This is the axle of a powered finger's knuckle. Measured from the finger's mid-plane, a fixed aluminium foot reaches to 3.2 mm on each side and holds a bronze gear 3.85 mm wide in its slot; both have 3.00 mm bores and must not turn or shift on the axle. The moving link swings 90° round it on two bronze bushes of 3.05 mm bore, which lie between 4.1 and 7.1 mm from the mid-plane on each side. The link's flanks end at 7.1 mm, and they turn inside a hood with 1.6 mm of room at each side, so hardly anything may stick out. With a bag on the finger the link pulls on the axle with about 200 N, half at each end. The knuckle is greased, but sweat can get in. Quantity: 1,200 a year.

One plain diameter does both jobs. At 3.02 mm the pin is 0.02 mm tight in gear and foot, and still 0.03 mm free in the bushes, so it needs no shoulder, groove or clip. Its length, 14.2 mm, ends flush with the link's flanks. Both ends taper over the last 0.4 mm, which starts the press fit straight.

Each end takes 100 N at the middle of its bush, 2.4 mm outside the foot: 240 N mm on a 3 mm pin is about 90 MPa. Strength is therefore no problem; wear is. The bushes rub on the same surface that is pressed through the bores, so it has to be hard and smooth. I take 420 stainless, which stands sweat and can be hardened. It is turned, hardened to 50 HRC and then centreless ground, which a pin without steps allows.

CAD program (FreeCAD, mm):

```python
"""Spindle. 0.02 tight in wheel and foot; the lugs' bushes turn on its ends."""

import FreeCAD as App
import Part
from FreeCAD import Vector

LINK_W = 14.2
SPINDLE_D = 3

SPINDLE = [(0, -LINK_W / 2), (SPINDLE_D / 2 - 0.2, -LINK_W / 2), (SPINDLE_D / 2 + 0.01, 0.4 - LINK_W / 2),
           (SPINDLE_D / 2 + 0.01, LINK_W / 2 - 0.4), (SPINDLE_D / 2 - 0.2, LINK_W / 2), (0, LINK_W / 2)]

corners = [Vector(u, 0, v) for u, v in SPINDLE]
profile = Part.Face(Part.makePolygon(corners + corners[:1]))

result = profile.revolve(Vector(0, 0, 0), Vector(0, 0, 1), 360)
Part.show(result)
```
